Pad the carer's side of the steel plate in a knee support, so that no shin meets bare metal. The user's knees press on the other side. 400 a year.

Datum: the plate's front face, z up from the pad's lower edge.

- The face is flat to x ±170, then both wings turn back by 35°. The plate spans z 16 to 130 and x ±222.
- The knee cushion behind it spans z 1 to 145 and, where the two meet, x ±255. Its ends slant outward to the front at 45°. Finish flush with it and carry on the slant.
- Two 19 mm tubes lie on the front face at x ±121, up to z 124. From z 60 down they bend forward, by 42° on a centreline radius of 30 mm, and below z 48 they leave through the front. A 1 mm fabric hem lines each exit.
- Stay within 30 mm of the face, as a powered arm comes down in front.

One fabric cover encloses the whole pad. Wet room.

The tubes set the thickness. They stand 19 mm off the plate, so a 25 mm layer leaves nearly 6 mm of foam in front of their straight part and stays inside the 30 mm allowed.

I pour it in self-skinning foam in a shut mould, because the skin resists water, and bond it to the plate. The back follows the plate's flat and its two wings, and carries on past the steel to meet the cushion. The outer edges are rounded by 9 mm so the cover draws over without a hard line.

Each tube has a groove in the back, 19.6 mm wide and just over 19 mm deep. Below z 48 the groove opens into a slit 23 mm wide, right through the front, where the tube leaves. That gives 2 mm each side, half of it for the hem. The slits are open at the bottom, so the facing slips over the tubes after they are welded.

A groove of that depth all the way down leaves no room for the start of the bend: at z 48 the tube already stands 22.5 mm off the plate and would dig 3.2 mm into the foam. So the groove's floor slopes from 19.3 mm deep at z 57 to 23 mm deep at z 48, which leaves 2 mm of foam there.

CAD program (FreeCAD, mm):

```python
"""Knee facing. Foam that pads the front of the plate, slit for the carriers, which are the two tubes.
y runs rearward from the front of the fabric cover, so the plate's front face lies at y = 26; z runs up from the pad's lower edge."""

import math
import FreeCAD as App
import Part
from FreeCAD import Vector

FABRIC = 1
RUNNER_X = 121
KNEE_H, KNEE_HALF, KNEE_FLAT, KNEE_WING = 146, 268, 178, 35
FACING = 26
KNEE_T = 2
KNEE_SEAM = 47
SLIT_HALF = 11.5
CARRIER_D = 19


def tan(degrees):
    return math.tan(math.radians(degrees))


def outline(*corners, inset=0):
    """A face in XY with corners (x, y) or (x, y, radius). It runs anticlockwise and may be set in."""
    points, turns = [Vector(c[0], c[1], 0) for c in corners], []
    for k, corner in enumerate(corners):
        p = points[k]
        back = (points[k - 1] - p).normalize()
        on = (points[(k + 1) % len(points)] - p).normalize()
        half = back.getAngle(on) / 2
        middle = (back + on).normalize()
        convex = math.copysign(1, on.cross(back).z)
        radius = corner[2] - convex * inset if len(corner) > 2 else 0
        tip = p + middle * (convex * inset / math.sin(half))
        turns.append((tip + back * (radius / math.tan(half)), tip + middle * (radius / math.sin(half) - radius), tip + on * (radius / math.tan(half))))
    return Part.Face(chained(turns))


def chained(turns):
    """Arcs (start, middle, end) and the straights between them."""
    edges = []
    for k, (a, m, b) in enumerate(turns):
        if (a - b).Length > 1e-6:
            edges.append(Part.Arc(a, m, b).toShape())
        following = turns[(k + 1) % len(turns)][0]
        if (following - b).Length > 1e-6:
            edges.append(Part.LineSegment(b, following).toShape())
    return Part.Wire(edges)


def both_sides(*corners):
    """The corners of the +x half, from low y to high y, and their mirror images."""
    return [*corners, *[(-c[0], *c[1:]) for c in corners[::-1] if c[0]]]


def knee_line(depth, half, radius):
    """The pad's front in plan, so far behind its face and out to half: flat, with a wing each side."""
    kink = KNEE_FLAT - depth * tan(KNEE_WING / 2)
    right = [(kink, depth, radius), (half, depth + (half - kink) * tan(KNEE_WING))]
    return [(-x, *rest) for x, *rest in right[::-1]] + right


KNEE_BEND = 3
KNEE_PLAN = both_sides((KNEE_FLAT, 0, 30), (KNEE_HALF + 6, (KNEE_HALF + 6 - KNEE_FLAT) * tan(KNEE_WING), 14), (200, 142, 40), (140, 106, 70))


def knee_pad(inset=0):
    pad = outline(*KNEE_PLAN, inset=inset).extrude(Vector(0, 0, KNEE_H - 2 * inset))
    pad.translate(Vector(0, 0, inset))
    rims = [e for e in pad.Edges if e.BoundBox.ZLength < 1]
    return pad.makeFillet(10 - inset, rims)


def before_knee_plate():
    front = outline((-320, -60), (320, -60), *knee_line(FACING, 320, KNEE_BEND + KNEE_T)[::-1])
    return front.extrude(Vector(0, 0, KNEE_H + 80)).translated(Vector(0, 0, -40))


def carrier_slits(half, depth):
    """Where the carriers leave the pad."""
    return [Part.makeBox(2 * half, depth + 5, KNEE_SEAM + 6, Vector(x - half, -5, -5)) for x in (RUNNER_X, -RUNNER_X)]


def carrier_beds():
    """A slit and a groove for each carrier; a ramp deepens the groove's floor where the carrier starts to bend forward."""
    grooves, ramps = [], []
    floor = FACING - CARRIER_D - 0.3
    for x in (RUNNER_X, -RUNNER_X):
        groove = Part.makeBox(2 * 9.8, FACING + 1 - floor, 127 - 40, Vector(x - 9.8, floor, 40))
        top = [e for e in groove.Edges if e.CenterOfMass.z > 126 and e.BoundBox.XLength < 1]
        grooves.append(groove.makeFillet(3, top))

        corners = [(FACING - CARRIER_D - 4, 40), (FACING + 1, 40), (FACING + 1, 57), (floor, 57), (FACING - CARRIER_D - 4, KNEE_SEAM + 1)]
        side = Part.makePolygon([Vector(x - 9.8, y, z) for y, z in corners + corners[:1]])
        ramps.append(Part.Face(side).extrude(Vector(2 * 9.8, 0, 0)))
    return carrier_slits(SLIT_HALF, FACING + 1) + grooves + ramps


facing = knee_pad(FABRIC).common(before_knee_plate())
for bed in carrier_beds():
    facing = facing.cut(bed)

result = facing.removeSplitter()
Part.show(result)
```
